The chamber of a benchtop steam autoclave hangs in a 20 mm steel yoke that reaches about 134 °C, and a spacer has to keep that heat from the 2 mm painted front panel. Measured from the chamber's axis, the yoke is a disc of 212 mm radius with a band 130 mm high across it, from 256 mm left to 284 mm right; the chamber's rim, 196 mm in radius, passes through, as does a door tongue 25 mm high that sweeps from 222 to 266 mm right as it swings in. The shut door's plate, 198 mm in radius, reaches through the panel's 406 mm opening as far as the panel's inner face. M10 x 40 screws clamp panel, spacer and yoke to the hinge block (240 mm left, at axis height and 42 mm above and below) and to the lock block (220 and 260 mm right, 26 mm above and below), the door pulls on the hinge with up to 37 kN, and we need 300 a year.

The spacer sits inside a bolted joint that carries the door, so it must be stiff as well as insulating. Soft lagging would creep and let the screws go slack. I use GPO-3 glass-polyester laminate, milled from 5 mm sheet.

It takes the yoke's full outline, so the yoke touches the panel nowhere. The screws still carry a little heat across. Of their 40 mm, yoke, spacer and panel take 27, which leaves 13 mm of thread in the blocks. A 10 mm spacer would leave only 8.

The bore is 392.4 mm, 0.2 mm clear of the rim all round, so the piece centres itself there during assembly. A plain bore would be in the door's way: 1.8 mm of laminate would lie behind the edge of the door plate all round, with no gap, so a thick sheet or a tilted plate would keep the door from closing fully. The front of the bore therefore has a step 406 mm in diameter, like the panel's opening, and 2 mm deep. That gives the plate's edge 2 mm of room and leaves 3 mm of sheet to centre on the rim. The piece would also fit back to front, so it must go on with the step toward the panel. The seven screw holes are 11 mm. The tongue's window is 50 x 30 mm and runs from 217 to 267 mm, further out than in, because the tongue arrives on an arc. Its 4 mm corners suit a 6 mm cutter.

CAD program (build123d, mm):

```python
"""Thermal break, drawn on the chamber's axis: y points down, and z runs inward from the panel's front face."""

from build123d import *

X, Y, Z = Vector(1, 0, 0), Vector(0, 1, 0), Vector(0, 0, 1)
CUT = Mode.SUBTRACT


def at(x, y, z, way=Z, across=None):
    """A place whose z axis points along way."""
    return Plane((x, y, z), x_dir=across or (Y if abs(way.X) == 1 else X), z_dir=way).location


SHEET = 2
AXIS_X = -80
AXIS_Z = 300
VESSEL = at(AXIS_X, 0, AXIS_Z, Y)
RIM_R = 196
MOUTH_R = 203  # the panel's opening
YOKE_R = 212
YOKE_T = 20
BREAK_T = 5
STEP_DEEP = 2
YOKE_BACK = SHEET + BREAK_T + YOKE_T
SPAN = 240
HINGE_Y = -39
BAR_T = 25
BAR_GAP = 25
BUSH_FLANGE = 2
HINGE_GAP = 79.4
HINGE = Pos(AXIS_X - SPAN, HINGE_Y, AXIS_Z)
HINGE_BLOCK = HINGE * Pos(0, 0, (HINGE_GAP - BAR_GAP) / 2 - BAR_T - BUSH_FLANGE)
BLOCK_Y = (-25, 30)
LOCK = Pos(AXIS_X + SPAN, YOKE_BACK - BLOCK_Y[0], AXIS_Z)
HINGE_HOLES = [at(0, -HINGE_Y, z, Y) for z in (-42, 0, 42)]
BLOCK_HOLES = [at(x, BLOCK_Y[0], z, -Y) for x in (-20, 20) for z in (-26, 26)]
YOKE_BOLTS = [place * hole * Pos(0, 0, YOKE_BACK) for place, row in ((HINGE_BLOCK, HINGE_HOLES), (LOCK, BLOCK_HOLES)) for hole in row]


def rod(d, z0, z1, places=(Pos(),), mode=Mode.ADD):
    with Locations(*(place * Pos(0, 0, (z0 + z1) / 2) for place in places)):
        Cylinder(d / 2, abs(z1 - z0), mode=mode)


def holes(places, d, depth=8):
    rod(d, -depth, 0, places, CUT)


y = SHEET
t = BREAK_T

with BuildPart() as part:
    with BuildSketch(Plane.XY.offset(y)) as outline:
        Circle(YOKE_R)
        with Locations((14, 0)):
            Rectangle(2 * SPAN + 60, 130)
        fillet(outline.vertices(), 10)
        Circle(RIM_R + 0.2, mode=CUT)
        with Locations((SPAN + 2, 0)):
            RectangleRounded(50, 30, 4, mode=CUT)
    extrude(amount=t)
    rod(2 * MOUTH_R, 0, y + STEP_DEEP, mode=CUT)  # room for the edge of the door's plate
    holes([VESSEL.inverse() * p for p in YOKE_BOLTS], 11, YOKE_BACK)

result = part.part
```
